- Brings the light of one small lamp to the outside of a window cleaning robot's deck. Three sit in a row at 12 mm pitch.
- Datum: the top face of the lamp's circuit board.
- The lamp needs a clear space 3.6 mm across and 1.5 mm high on the board.
- Above it, a flat seat 7.2 mm across faces down at 3.2 mm.
- From the seat a 4.8 mm hole leads up through the deck, whose outer face is at 6.4 mm and slopes by 6 degrees.
- The board is screwed up against the deck from inside after the lens is in place.
- No load but a fingertip. Damp cloths and spray outside.
- 180,000 a year.

The board can do the holding, so the lens needs no glue or clip. I give it a foot 6.6 mm across and 3.2 mm high, which fills the space between board and seat. A fingertip can't push it in, and it can't fall out.

The stem is 4.6 mm across, 0.2 mm less than its hole, and ends 0.4 mm above the middle of the sloping deck with a rounded edge. Inside, the foot is hollowed to clear the lamp. A narrower bore of about 2 mm leads the light up to a closed top 1.5 mm thick. The bore also keeps the walls to little more than 2 mm at the thickest place, against sink marks.

It is moulded in smoked polycarbonate: clear enough for the lamp, dark when the lamp is off. The gate is at the foot, where nobody sees it.

CAD program (CadQuery, mm):

```python
"""Indicator lens. Its axis is z, and the top face of the lamp's circuit board is at z = 64 (LAMP_TOP)."""

import math
import cadquery as cq

CROWN_Z = 75.3
ARCH_R = 820
LENS_X = -89.6
LENS_D = 4.6
LENS_FOOT = 6.6
LENS_SEAT_Z = 67.2
SHEET = 1.5
LAMP_TOP = 64


def deck_z(x):
    return CROWN_Z - ARCH_R + math.sqrt(ARCH_R**2 - x**2)


top = deck_z(LENS_X) + 0.4
outside = [(LENS_FOOT / 2, LAMP_TOP), (LENS_FOOT / 2 - 0.1, LENS_SEAT_Z), (LENS_D / 2, LENS_SEAT_Z), (LENS_D / 2 - 0.05, top), (0, top)]
inside = [(0, top - SHEET), (1, top - SHEET), (1.1, LAMP_TOP + 1.8), (1.8, LAMP_TOP + 1.5), (1.9, LAMP_TOP)]  # room for the lamp
lens = (
    cq.Workplane("XZ")
    .polyline(outside + inside)
    .close()
    .revolve(360, (0, 0, 0), (0, 1, 0))
    .faces(">Z")
    .edges()
    .fillet(0.5)
)

result = lens
```
